On the room side of a rim lock, the inner key cylinder stands out from the case and needs a cover that looks finished and stands knocks from hands and keys. Take the cylinder's axis and the case's flat face as datums. The cylinder is 16.5 mm across at its front, which ends 17 mm off the face, and 17.1 mm at the face. A rib on it, 5.8 mm wide, reaches 17 mm above the axis and ends 14.5 mm off the face. Two M4 screws come through the case from inside, 8.2 mm to each side and 12.7 mm above the axis, and reach 8.5 mm beyond the face; they also clamp the cylinder. The case's face ends 20.5 mm below the axis, and a handle boss begins 49.7 mm above it. Make 60,000 a year, to match a painted case.

A hollow shell with built-in screw bosses, wanted 60,000 times a year, suits zinc die casting. Powder paint matches it to the case.

The base is 29.5 × 40 mm, set 5.9 mm above the axis to cover the rib. The sides lean in by 10°, which also releases the casting, and the front comes level with the cylinder at 17 mm. Walls are 2.2 mm. The front opening is 16.8 mm across, 0.15 mm clear all round.

The screws come from inside, so no head shows. Each enters an 8 mm boss tied to the side wall. The thread is 9.6 mm deep for 8.5 mm of screw, so the screw clamps before it bottoms. Tapered cored leads guide the drill.

A groove 0.8 mm wide and 0.7 deep frames the front and leaves 1.5 mm of wall behind it. The four sloping corner edges and the front's outer rim are rounded to 0.6 mm. Left sharp, the rim would be bare first, since hands and keys knock it and paint lies thinnest there.

CAD program (CadQuery, mm):

```python
"""Housing."""

from math import radians, tan
import cadquery as cq

DRAFT = 1
PLAY = 0.3
CONE = tan(radians(31))  # slope of a 118 degree point
PLUG_Y = 20.5
HOUSING_W, HOUSING_H, HOUSING_T, HOUSING_Y, HOUSING_TAPER, HOUSING_R, WALL = 29.5, 40, 17, 26.4, 10, 0.6, 2.2
BORDER_INSET, BORDER_W, BORDER_DEPTH = 1.2, 0.8, 0.7
BARREL_D = 16.5
SCREW_BOSS_D = 8
INNER_SCREWS, HOUSING_THREAD = [(x, 12.7) for x in (-8.2, 8.2)], (4, 3.3, 9.6, 11.7)


def turned(profile):
    """A round piece from its half section: (radius, z) from the axis back to the axis."""
    return cq.Workplane("XZ").polyline(profile).close().revolve(360, (0, 0, 0), (0, 1, 0))


def blind_thread(d, core, tapped, drilled):
    """The room of a tapped blind hole, from z = 0 upward."""
    return turned([(0, 0), (d / 2, 0), (d / 2, tapped), (core / 2, tapped), (core / 2, drilled), (0, drilled + core / 2 * CONE)])


def housing_casting():
    """Before its two holes are drilled and tapped; the origin is on the plug's axis, at the case's face."""
    centre_y, shrink = HOUSING_Y - PLUG_Y, 2 * HOUSING_T * tan(radians(HOUSING_TAPER))
    room = (
        cq.Workplane("XY", origin=(0, centre_y, 0))
        .placeSketch(cq.Sketch().rect(HOUSING_W - 2 * WALL, HOUSING_H - 2 * WALL).vertices().fillet(WALL + 1))
        .extrude(HOUSING_T - WALL, taper=HOUSING_TAPER)
        .edges(">Z")
        .fillet(0.5)
    )
    for x, y in INNER_SCREWS:  # screw bosses, tied to the side walls
        boss = (
            cq.Workplane("XY", origin=(x + (3 if x > 0 else -3), y, 0))
            .slot2D(6 + SCREW_BOSS_D, SCREW_BOSS_D)
            .extrude(HOUSING_T, taper=-2 * DRAFT)
        )
        room = room.cut(boss)

    housing = (
        cq.Workplane("XY", origin=(0, centre_y, 0))
        .rect(HOUSING_W, HOUSING_H)
        .extrude(HOUSING_T, taper=HOUSING_TAPER)
        .edges("not <Z")  # sloping corners and the front's outer rim
        .fillet(HOUSING_R)
        .cut(room)
    )

    # groove round the front panel
    groove = cq.Workplane("XY", origin=(0, centre_y, HOUSING_T))
    for inset in (BORDER_INSET, BORDER_INSET + BORDER_W):
        groove = groove.rect(HOUSING_W - shrink - 2 * inset, HOUSING_H - shrink - 2 * inset)
    housing = housing.cut(groove.extrude(-BORDER_DEPTH))

    barrel_r, depth = (BARREL_D + PLAY) / 2, WALL + 1
    barrel = turned([
        (0, HOUSING_T - depth),
        (barrel_r + depth * tan(radians(2 * DRAFT)), HOUSING_T - depth),
        (barrel_r, HOUSING_T),
        (0, HOUSING_T),
    ])
    housing = housing.cut(barrel)

    lead = turned([(0, 0), (1.5, 0), (1.05, 13), (0, 13)])
    for x, y in INNER_SCREWS:  # cored leads for the drill
        housing = housing.cut(lead.translate((x, y, 0)))
    return housing


housing = housing_casting()
for x, y in INNER_SCREWS:
    housing = housing.cut(blind_thread(*HOUSING_THREAD).translate((x, y, 0)))

result = housing
```
